After two 9 mm holes are pierced in a 1.5 mm steel strip (shear strength 280 MPa), a pair of pilots must enter them one station later and pull the strip into place from up to 2.5 mm off, before a sprung pad clamps it. A pilot hangs from a holder 29 mm thick with a 13 mm bore and a 17 x 5 mm head recess at its top; measured down from that top, the pad's clamping face is at 101.55 mm with the ram up, and with the tool shut the pad's 8.96 mm hole begins at 78 mm, below a 14 mm hole in the stripper plate, and the open 9.24 mm hole in the die at 99 mm. The flange's holes may lie 0.2 mm out of place, a worse misfeed makes the pilots punch through the strip, they are taken out by hand when the tool is serviced, and yearly demand is 40.

To catch a 9 mm hole that is 2.5 mm off, the tip can be no wider than 9 - 2 x 2.5 = 4 mm. From there a cone 3.5 mm long grows to 8.9 mm, which leaves 0.05 mm a side in the hole, a quarter of the permitted error.

At 106.5 mm overall, the full diameter starts 103 mm down, 1.45 mm ahead of the pad, so the strip is in place before it is clamped. The 8.9 mm part is 31 mm long and keeps the thicker shank 6 mm above the pad when the tool is shut.

The pilot is solid. In a bad misfeed its 4 mm tip punches the sheet: 4 x π x 1.5 x 280 = 5.3 kN on 12.6 mm², or 420 MPa, which hardened M2 stands.

It is turned, hardened to 61 HRC and ground. The 12.99 mm shank slides out of the holder by hand, and a 16 x 5 mm head keeps it from dropping. The neck for the grinding wheel, 12.39 mm across, runs right up to the head: if it stopped 0.49 mm short, it would leave a ring that the wheel can't finish cleanly, which might keep the head from seating in its recess. A 0.2 mm radius where the neck meets the head spares the hardened steel a sharp corner, and is less than the neck's 0.3 mm depth, so it clears the edge of the holder's bore.

The part in FreeCAD (millimetres):

```python
"""Pilot, point down: z = 0 is its tip, and z = 106.5 is the top of its head, level with the holder's top."""

import FreeCAD as App
import Part
from FreeCAD import Vector

NECK_R, NECK_DEPTH, NECK_SETBACK = 1, 0.3, 1.2  # run-out for the wheel under a ground shoulder
CORNER_R = 0.2  # where the neck meets the head; less than the neck's depth, to clear the holder's bore
SNUG = 0.01
FLANGE_HOLE = 9
PUNCH_L, POINT_L, BLEND_L, HEAD_STEP, HEAD_H = 100, 28, 4, 3, 5
SHANK_D = 13
PILOT_D, PILOT_L, NOSE_L, NOSE_D = FLANGE_HOLE - 0.1, 106.5, 3.5, 4


def turned(profile):
    """Revolves a profile of (diameter, z), listed from the bottom up, about z."""
    start = Vector(0, 0, profile[0][1])
    end = Vector(0, 0, profile[-1][1])
    points = [start] + [Vector(d / 2, 0, z) for d, z in profile] + [end, start]
    section = Part.Face(Part.makePolygon(points))
    return section.revolve(Vector(0, 0, 0), Vector(0, 0, 1), 360)


def neck_of(profile):
    """Diameter and height of the neck under a profile's shoulder."""
    d, z = next(a for a, b in zip(profile, profile[1:]) if a[1] == b[1])
    return d - 2 * NECK_DEPTH, z - NECK_SETBACK


def shouldered(profile):
    """Turns a profile and cuts its neck, which is round at the foot and runs right up to the shoulder."""
    d, z = neck_of(profile)
    near, far, top = d / 2, d / 2 + 2 * NECK_R, z + NECK_SETBACK
    bend = CORNER_R * (1 - 0.5 ** 0.5)  # from the sharp corner to the middle of its radius, along x and along z
    section = Part.Wire([
        Part.Arc(Vector(near, 0, z), Vector(near + NECK_R, 0, z - NECK_R), Vector(far, 0, z)).toShape(),
        Part.makeLine(Vector(far, 0, z), Vector(far, 0, top)),
        Part.makeLine(Vector(far, 0, top), Vector(near + CORNER_R, 0, top)),
        Part.Arc(Vector(near + CORNER_R, 0, top), Vector(near + bend, 0, top - bend), Vector(near, 0, top - CORNER_R)).toShape(),
        Part.makeLine(Vector(near, 0, top - CORNER_R), Vector(near, 0, z)),
    ])
    return turned(profile).cut(Part.Face(section).revolve(Vector(0, 0, 0), Vector(0, 0, 1), 360))


def headed(tip, shank, length, fit=0):
    """A profile that goes on from tip to a shank and a head."""
    return tip + [(shank + fit, length - HEAD_H), (shank + HEAD_STEP, length - HEAD_H), (shank + HEAD_STEP, length)]


PILOT = headed([(NOSE_D, 0), (PILOT_D, NOSE_L), (PILOT_D, PILOT_L - PUNCH_L + POINT_L),
                (SHANK_D - SNUG, PILOT_L - PUNCH_L + POINT_L + BLEND_L)], SHANK_D, PILOT_L, -SNUG)

result = shouldered(PILOT)
Part.show(result)
```
